A laminator's heated roller turns in two 6212 bearings (60 × 110 × 22 mm), one at each side plate. This part holds the bearing in the plate.

- Side plate: 10 mm thick, with a 130 mm bore and four tapped M10 holes on a 156 mm circle. Measure from its inner face, outward positive.
- The bearing lies from -4 to +18 mm at the driven end. At the other end it lies 0.4 mm further out, and must slide outward by 0.8 mm as the roller warms.
- The turning roller's end cover reaches -15 mm. The bearing's inner ring is 76 mm across outside.
- A separate cap, 7 mm thick, closes the outer side under the same M10 × 25 screws. At the floating end its inner side has a recess, 110.2 mm across and 3 mm deep, with a wave spring that bears on the outer ring.
- Radial load: 10.5 kN at 40 rpm. The roller runs at up to 130 °C.
- The housing goes in from outside. 240 a year.

The load is the main point: 10.5 kN should go straight into the plate. The bearing's middle is at +7 mm, inside the plate's 10 mm, so it hardly tilts the housing. The pressure on the plate's bore is 10,500 / (130 × 10) = 8 MPa, so mild steel is enough.

I turn the part from a flame-cut S235 ring. A spigot of 129.95 mm fits the plate and reaches -9 mm, which leaves 6 mm to the turning cover. The 110 mm seat leaves a wall of 10 mm.

A lip 5 mm thick with a 100 mm bore stops the outer ring on the inside and stays 12 mm clear of the inner ring. Outward the seat is open, so the bearing can slide at the floating end, into the cap's recess: it ends at +18.4 mm cold and +19.2 mm warm, and the recess at +21 mm.

The 180 mm flange is 8 mm thick and ends flush with the driven end's bearing. Cap, flange and plate add up to 7 + 8 + 10 = 25 mm, the length of the screws.

CAD program (CadQuery, mm):

```python
"""Heated roller housing. z runs outward from the machine's middle; the plate's inner face is at z = 360."""

import cadquery as cq

RUN = 0.05
CLEAR = {3: 3.4, 4: 4.5, 5: 5.5, 6: 6.6, 8: 9, 10: 11, 12: 13.5}
IN, PLATE = 360, 10  # the side plates' inner faces from the middle; their thickness
OUT = IN + PLATE
HOT_BEARING_Y = 356
HOT_HOUSING_D, HOT_HOUSING_BOLTS, HOT_HOUSING_END = 130, 156, OUT + 8
HOT_FLANGE = 180

start = HOT_BEARING_Y - 5

# spigot and flange; both ends are chamfered
housing = (
    cq.Workplane("XY", origin=(0, 0, start))
    .circle((HOT_HOUSING_D - RUN) / 2)
    .extrude(OUT - start)
    .faces(">Z")
    .workplane()
    .circle(HOT_FLANGE / 2)
    .extrude(HOT_HOUSING_END - OUT)
    .faces("<Z or >Z")
    .edges()
    .chamfer(0.5)
)

housing = (
    housing.faces(">Z")
    .workplane(origin=(0, 0, HOT_HOUSING_END))
    .cboreHole(100, 110, HOT_HOUSING_END - HOT_BEARING_Y)  # housing seat 6212
)

housing = (
    housing.faces(">Z")
    .workplane(origin=(0, 0, HOT_HOUSING_END))
    .polarArray(HOT_HOUSING_BOLTS / 2, 45, 360, 4)
    .hole(CLEAR[10])
)

result = housing
```
